Design the upright skin that wraps one end of a low factory vehicle, above its scanner slot. Seen from outside that end, x is right of centre, y is the distance from mid-length and z is above the floor.

The body is 1,180 mm wide there, its end face is at y 885, and its corners are cut by 50 mm. At y 270 it steps in to a waist cover at x ±552. The scanners need a clear view below z 179.

Decks meet the skin's top edge: z 282 in the middle, 312 over the rails (x ±226 to ±292) and 260 on the right. On the left it is 260, rising to 272 between y 600 and 630. Both corners slope down by 32 mm, between x ±476 and ±536 on the end face and between y 771 and 831 on the sides. Lamps with 155 x 20 mm windows sit at x ±417, z 221, on posts 184 mm apart. A sounder sits at x 0, z 210.

Bumpers below take any knocks. We build 120 a year.

The skin carries little load but must look continuous and keep its shape when the cover is lifted off. I make it from one strip of 2 mm DC01, about 2.4 m long when flat, laser-cut and then folded. One strip avoids visible seams at the corners.

It has six bends. Four, with an inside radius of 8 mm, shape the two cut corners. The last two turn the ends inward to x ±554, which closes the step to the waist cover with a 2 mm gap and stiffens the free ends.

The lower edge is straight at z 179. The upper edge is cut to the decks' heights, so it rises over the rails and falls at the corners. The lamp windows, a 4.2 mm hole at each end of them for clinched posts, and a 24 x 10 mm upright slot for the sounder are cut in the flat. Powder coating follows once the cover is welded.

CAD program (build123d, mm):

```python
"""Fascia. This end lies towards negative y here: the brief's y 885 is y -885."""

from functools import cache
from math import cos, radians, sqrt, tan
from build123d import *

HALF_W, HALF_L, CORNER = 590, 885, 50
SKIN = 2
DECK, HOOD, MID_DECK = 260, 272, 282
SLOT_HIGH = 179
WAIST_X, WAIST_Y = 552, 270
HOOD_RAMP = (600, 630)
FACET_FOLD = 79
FACET_DROP = 32
CORNER_R = 8
LIGHT_X, LIGHT_Z, LIGHT_L, LIGHT_H, LIGHT_PITCH = 417, 221, 155, 20, 184
SOUNDER_Z = 210
RAIL_IN = 226
RAIL_OUT = 292
RAIL_TOP = 312
COVER_GAP = 2
SIDES = (1, -1)
ROOT2 = sqrt(2)


def mirrored(half):
    """The whole outline from its half at positive x."""
    return half + [(-x, y) for x, y in reversed(half)]


def shape(corners, radius=0):
    """A face through corners, with these rounded."""
    if sum(a[0] * b[1] - a[1] * b[0] for a, b in zip(corners, corners[1:] + corners[:1])) < 0:
        corners = corners[::-1]
    with BuildSketch() as sketch:
        Polygon(*corners, align=None)
        if radius:
            fillet(sketch.vertices(), radius)
    return sketch.sketch


def runs(corners, t, radii):
    """The flats and bends of a sheet whose mid-line has these corners: each as its left and its right side, and the corners at its ends."""
    points = [Vector(*c) for c in corners]
    ways = [(b - a).normalized() for a, b in zip(points, points[1:])]
    radii = radii if isinstance(radii, list) else [radii] * len(corners)
    side = lambda p, way, s: p + Vector(-way.Y, way.X) * (s * t / 2)
    out, start = [], points[0]
    for k in range(1, len(points)):
        a, b = ways[k - 1], ways[min(k, len(ways) - 1)]
        half, r = radians(a.get_angle(b)) / 2, radii[min(k - 1, len(radii) - 1)] + t / 2
        end, after = points[k] - a * (r * tan(half)), points[k] + b * (r * tan(half))
        out.append(([[side(p, a, s) for p in (start, end)] for s in SIDES], k - 1, k))
        if half > 1e-4:
            crown = points[k] + (b - a).normalized() * (r / cos(half) - r)
            out.append(([[side(end, a, s), side(crown, (a + b).normalized(), s), side(after, b, s)] for s in SIDES], k, k))
        start = after
    return out


def band(sides):
    """The face between the left and right sides of flats and bends that follow each other."""
    edges = [Edge.make_line(*p) if len(p) == 2 else Edge.make_three_point_arc(*p) for pair in sides for p in pair]
    face = Face(Wire(edges + [Edge.make_line(sides[k][0][k], sides[k][1][k]) for k in (0, -1)]))
    return face if face.normal_at().Z > 0 else -face


def bent(corners, t, radii):
    """Section of a bent sheet from the corners of its mid-line and its inside radii."""
    return band([sides for sides, _, _ in runs(corners, t, radii)])


FACET_LEG = FACET_FOLD * ROOT2 + SKIN
BEND_LEG = CORNER + 4.2


@cache
def make_fascia():
    w, l, c = HALF_W - SKIN / 2, HALF_L - SKIN / 2, CORNER - SKIN / 2 * (2 - ROOT2)
    plan = mirrored([(WAIST_X + COVER_GAP, -WAIST_Y - 1), (w, -WAIST_Y - 1), (w, c - l), (w - c, -l)])
    top = RAIL_TOP + 10
    with BuildPart() as part:
        with BuildSketch(Plane.XY.offset(SLOT_HIGH)):
            add(bent(plan, SKIN, [2] + [CORNER_R] * 4 + [2]))
        extrude(amount=RAIL_TOP - SLOT_HIGH)
        for s, deck in ((1, DECK), (-1, HOOD)):
            with BuildSketch(Plane.XZ.offset(HALF_L - BEND_LEG)):
                add(shape([(s * x, z) for x, z in [(0, top), (0, MID_DECK), (RAIL_IN, MID_DECK), (RAIL_IN, RAIL_TOP - 3), (RAIL_IN + 3, RAIL_TOP + 0.01), (RAIL_OUT - 3, RAIL_TOP + 0.01),
                                                   (RAIL_OUT, RAIL_TOP - 3), (RAIL_OUT, deck), (HALF_W - FACET_LEG, deck), (HALF_W - BEND_LEG, deck - FACET_DROP), (HALF_W + 1, deck - FACET_DROP), (HALF_W + 1, top)]]))
            extrude(amount=BEND_LEG + 1, mode=Mode.SUBTRACT)
            with BuildSketch(Plane.YZ):
                ramp = [(-HOOD_RAMP[0], DECK), (-HOOD_RAMP[1], HOOD)] if deck == HOOD else []
                add(shape([(0, top), (0, DECK), *ramp, (FACET_LEG - HALF_L, deck), (BEND_LEG - HALF_L, deck - FACET_DROP), (BEND_LEG - HALF_L, top)]))
            extrude(amount=s * (HALF_W + 1), mode=Mode.SUBTRACT)
        with BuildSketch(Plane.XZ.offset(HALF_L)):
            with Locations((LIGHT_X, LIGHT_Z), (-LIGHT_X, LIGHT_Z)):
                RectangleRounded(LIGHT_L, LIGHT_H, 8)
                with GridLocations(LIGHT_PITCH, 0, 2, 1):
                    Circle(2.1)
            with Locations((0, SOUNDER_Z)):
                SlotOverall(24, 10, rotation=90)
        extrude(amount=-SKIN, mode=Mode.SUBTRACT)
    return part.part


result = make_fascia()
```
